- This is the face on which a robot's tools are mounted; fitters change tools often.
- Measured from the last reducer's output face at z = 0. That output is Ø156 and may enter 4 mm. It has ten M8 threads on Ø132, in pairs 18° apart, centred at 30°, 150°, 210°, 270° and 330°.
- Tool face at z = 22, to ISO 9409-1-125-6-M10: six M10 on Ø125 from 0°, pilot Ø80 H7, a 10 mm dowel at 90°, nothing proud of the face.
- Load: 200 kg, up to 300 mm in front of the tool face. Torque about z is 780 N m, peak 1,950.
- Chips and coolant mist.
- Zero of the last axis to be marked.
- Quantity: 1,000 a year.

Tools come and go, so the threads and the pilot must not wear: steel C45, turned, then drilled, tapped and reamed, and blackened against rust.

Only 22 mm lie between the two faces, and both screw circles are nearly the same size. The ten M8 therefore go in from the tool side, with their heads in counterbores 10 mm deep, and the six M10 threads sit between the pairs. The gap in the M8 pattern at 90° takes the dowel.

To hold the peak by friction of 0.12, each M8 must pull 1,950 / (10 × 0.12 × 0.066) = 24.6 kN, which a class 12.9 screw can give. The M10 threads are 18 deep and their drill runs through.

The rim steps from Ø182 at the reducer to Ø160 at the tool face. A recess 4 mm deep centres the flange on the reducer.

CAD program (FreeCAD, mm):

```python
"""Tool flange."""

import math
import FreeCAD as App
import Part
from FreeCAD import Vector

X, Y, Z = Vector(1, 0, 0), Vector(0, 1, 0), Vector(0, 0, 1)
FLANGE_REACH = 235
LEAD_IN = 0.5
TAP_DRILL = {10: 8.5}
CLEARANCE = {8: 9}
SPOT_FACE = {8: 15}
J6_SEAT = 153
TOOL_CIRCLE, TOOL_PILOT, TOOL_RIM = 125, 80, 160  # ISO 9409-1-125-6-M10
ZERO_MARKS = {"J6": 90}  # where the two marks of an axis meet at its zero


def spaced(count, first=0):
    return tuple(first + k * 360 / count for k in range(count))


REDUCERS = {
    "J6": {"body": 182, "carrier": 156, "face": 60, "taps": (8, 66, tuple(a + b for a in spaced(6, 90)[1:] for b in (-9, 9)))},
}


def ring(level, r, angles):
    return [Vector(r * math.cos(math.radians(a)), r * math.sin(math.radians(a)), level) for a in angles]


def turned(profile):
    """Revolves a profile of (radius, place along the axis)."""
    points = [Vector(r, 0, z) for r, z in profile]
    face = Part.Face(Part.makePolygon(points + points[:1]))
    return face.revolve(Vector(0, 0, 0), Z, 360)


def placed(room, points, out=Z):
    """Copies of a hole's room at each point, with its z along out."""
    turn = App.Rotation(Z, out)
    return [room.transformed(App.Placement(at, turn).toMatrix()) for at in points]


def screw_holes(points, size, depth, rise):
    """Clearance holes, each under a spot face or counterbore."""
    r, sink = CLEARANCE[size] / 2, SPOT_FACE[size] / 2
    room = turned([(0, rise + 1), (sink, rise + 1), (sink, 0), (r, 0), (r, -depth), (0, -depth - 0.6 * r)])
    return placed(room, points)


def finished_holes(points, d, depth, drill, drilled):
    """Tapped or reamed holes, with the deeper drilled hole below."""
    room = turned([(0, 1), (d / 2, 1), (d / 2, -depth), (drill / 2, -depth), (drill / 2, -drilled), (0, -drilled - 0.3 * drill)])
    return placed(room, points)


def zero_mark(level, r, angle):
    """A witness hole in a rim."""
    d, depth = 3, 3
    room = turned([(0, 1), (d / 2, 1), (d / 2, -depth), (0, -depth - 0.3 * d)])
    return placed(room, ring(level, r, [angle]), ring(0, 1, [angle])[0])


def mouth(d, z, way, edge=LEAD_IN):
    """The chamfered mouth of a bore at z, from the face inward; way is +1 if the bore runs toward +z."""
    return [(d / 2 + edge, z), (d / 2, z + way * edge)]


def nose(d, z, way, edge=LEAD_IN):
    """The chamfered end of a seat at z, from the face onward."""
    return [(d / 2 - edge, z), (d / 2, z + way * edge)]


J6 = REDUCERS["J6"]
J6_FACE = J6_SEAT + J6["face"]
TOOL_FLANGE = FLANGE_REACH - J6_FACE
TOOL_FLANGE_PROFILE = [
    *nose(J6["body"], -4, 1), (91, TOOL_FLANGE - 9), (89, TOOL_FLANGE - 7), (TOOL_RIM / 2, TOOL_FLANGE - 7), *nose(TOOL_RIM, TOOL_FLANGE, -1)[::-1],
    *mouth(TOOL_PILOT, TOOL_FLANGE, -1), (TOOL_PILOT / 2, 0), (J6["carrier"] / 2, 0), *mouth(J6["carrier"], -4, 1)[::-1],
]
size, bolt_radius, bolt_angles = J6["taps"]
TOOL_FLANGE_CUTS = [
    # carrier bolts
    *screw_holes(ring(TOOL_FLANGE - 10, bolt_radius, bolt_angles), size, TOOL_FLANGE - 9, 10),
    # tool screws
    *finished_holes(ring(TOOL_FLANGE, TOOL_CIRCLE / 2, spaced(6)), 10, 18, TAP_DRILL[10], TOOL_FLANGE + 1),
    # tool dowel
    *finished_holes(ring(TOOL_FLANGE, TOOL_CIRCLE / 2, [90]), 10, 12, 10 - 0.2, 12 + 0.5),
    *zero_mark(1, 91, ZERO_MARKS["J6"]),
]

part = turned(TOOL_FLANGE_PROFILE)
result = part.cut(TOOL_FLANGE_CUTS)
Part.show(result)
```
